The chassis of a hand-pushed lift trolley needs a piece that closes the ends of its two 75 mm high side rails and gives the push handle a seat. Measured from the rail ends and the top of the rear beam they stand on, the beam runs 7 mm further back with a rounded edge, the handle's two 40 mm feet take M12 bolts 42 mm back and 185 mm either side of the middle, and a 7 mm cable in a grommet drops through 34 mm back and 155 mm to the far side; gussets 275 mm either side, with 8 mm backing plates reaching in to the bolts, support the seat from below. For service under the raised table, a prop lying on the beam butts on this piece 16 mm above the beam and 254 mm to the far side, with about 700 N from the empty table. The lowered table's skirt comes down to 120 mm above the beam and is 800 mm wide, a person may push with 350 N at a grip 910 mm above the beam, and 400 are needed a year.

One folded angle does all three jobs: the upright closes the rails and stops the prop, and the flat leg seats the handle. It is 5 mm S235, laser-cut, with one bend at an inside radius of 5 mm.

The upright is 87 mm high. That leaves 12 mm above the rails for a weld and 33 mm below the lowered skirt. At 5 mm thick it stands within the 7 mm of beam behind the rails, and the weld fills the gap over the beam's rounded edge.

The prop bends the upright above the weld at its foot. Over a strip about 40 mm wide that is 700 x 16 / (40 x 5² / 6) = 67 MPa, well under the 235 MPa at which S235 yields. With 1000 kg on the table the prop would push with about 8 kN, far more than that strip can take, so the table must be emptied before anyone works under it.

A 350 N push puts about 350 / 2 x 0.825 = 144 N·m on each foot. The 5 mm leg isn't left to carry that alone, so its underside stays plain for the backing plates and gussets. It reaches 78 mm back, which holds the whole 40 mm foot with 16 mm to spare.

The 13.5 mm bolt holes and the 12 mm grommet hole are well clear of the bend, so they are cut in the flat. The two free corners are rounded to 12 mm for people's shins. The length is 770 mm, inside the deck.

CAD program (CadQuery, mm):

```python
"""Ledge. x = 0 is at the rail ends and z = 0 on top of the flat leg, 87 mm above the rear beam; +y is the far side."""

import cadquery as cq

SIDES = (-1, 1)
CLEAR = {4: 4.5, 5: 5.5, 6: 6.6, 8: 9, 10: 11, 12: 13.5}  # clearance holes
BEAM_H = 40
BEAM_Z = 200
CHASSIS_W = 770
BED_Z, END_Z = BEAM_Z + BEAM_H, 327
LEDGE_X, LEDGE_W, LEDGE_T, LEDGE_R = 1188, 78, 5, 12
GROMMET_D = 12
LEDGE_HOLE = (1222, 155)
HANDLE_X = 1230
FOOT_Y = 185

ledge = (
    cq.Workplane("XZ")
    .moveTo(0, BED_Z - END_Z)
    .lineTo(0, -2 * LEDGE_T)
    .tangentArcPoint((2 * LEDGE_T, 0), relative=False)
    .lineTo(LEDGE_W, 0)
    .lineTo(LEDGE_W, -LEDGE_T)
    .lineTo(2 * LEDGE_T, -LEDGE_T)
    .tangentArcPoint((LEDGE_T, -2 * LEDGE_T), relative=False)
    .lineTo(LEDGE_T, BED_Z - END_Z)
    .close()
    .extrude(CHASSIS_W / 2, both=True)
    .edges("|Z and >X")
    .fillet(LEDGE_R)
)
ledge = (
    ledge.faces(">Z")
    .workplane(origin=(0, 0, 0))
    .pushPoints([(HANDLE_X - LEDGE_X, side * FOOT_Y) for side in SIDES])
    .hole(CLEAR[12])
    .faces(">Z")
    .workplane(origin=(0, 0, 0))
    .pushPoints([(LEDGE_HOLE[0] - LEDGE_X, LEDGE_HOLE[1])])
    .hole(GROMMET_D)
)

result = ledge
```
